Two folding propeller blades are held in a drone's hub from below; this part holds their pivots from above.

Datum: the propeller's axis, x along the blades, mm.

- It lies on a centre block, x ±15 and y ±16, and on two steel sleeves, 10 across, at x = ±31. All three are level.
- M6 screws pass down through the sleeves. Four M4 screws pass through the block on a 26 circle, at 45° to x.
- Each blade's outward pull is about 5.5 kN at top speed, and half of it comes on this part. The two pulls are opposite.
- The blades swing beneath it. At each pivot a spring presses the blade up against it with about 250 N, through a steel shim 20 across. There is open air above.
- Outdoors, in spray. 1,600 a year.

Without support on top, each pivot screw would stand as a cantilever under 5.5 kN. A plate from one pivot to the other gives each screw a second hold, and the opposite pulls cancel within the plate.

It is 3 mm 7075-T6. At the pivot the plate is 23 mm wide with a 6.3 mm hole, leaving 50 mm², so 2.75 kN gives 55 MPa. The screw presses on the hole's edge with 2,750 / (6 × 3) = 153 MPa. Both are well inside this alloy's strength.

The outline is 84 mm long and 32 mm wide over the block. It tapers toward rounded ends 11 mm beyond the pivots, which keeps almost 8 mm of metal outside each hole and backs the whole of each shim. A 12 mm hole in the middle leaves 60 mm² of section there.

A flat profile with seven holes is quickest by laser. It is then tumbled and anodised.

CAD program (CadQuery, mm):

```python
"""Clamp plate."""

import math
import cadquery as cq

HUB_PCD = 26
HUB_END_R = 11
HUB_HALF = 16
HUB_BLOCK = 15
CLAMP_T = 3
BLADE_PIVOT = 31
CLEAR = {3: 3.4, 4: 4.5, 5: 5.5, 6: 6.6}


def sin(a):
    return math.sin(math.radians(a))


def cos(a):
    return math.cos(math.radians(a))


def on_circle(diameter, count, start=45):
    return [(diameter / 2 * cos(start + 360 * k / count), diameter / 2 * sin(start + 360 * k / count)) for k in range(count)]


def both_flanks(half):
    return half + [(x, -y) for x, y in half[::-1]]


HUB_SCREWS = on_circle(HUB_PCD, 4)
HUB_PLAN = both_flanks([(-BLADE_PIVOT - HUB_END_R, HUB_END_R - 2), (-HUB_BLOCK + 4, HUB_HALF), (HUB_BLOCK - 4, HUB_HALF), (BLADE_PIVOT + HUB_END_R, HUB_END_R - 2)])
PIVOTS = [(s * BLADE_PIVOT, 0) for s in (1, -1)]


plate = (
    cq.Workplane("XY")
    .polyline(HUB_PLAN)
    .close()
    .extrude(CLAMP_T)
    .edges("|Z and (not (<X or >X))")
    .fillet(10)
    .edges("|Z and (<X or >X)")
    .fillet(9)
    .faces(">Z")
    .workplane(origin=(0, 0, 0))
    .pushPoints(HUB_SCREWS)
    .hole(CLEAR[4])
    .pushPoints(PIVOTS)
    .hole(6.3)
    .pushPoints([(0, 0)])
    .hole(12)
)

result = plate
```
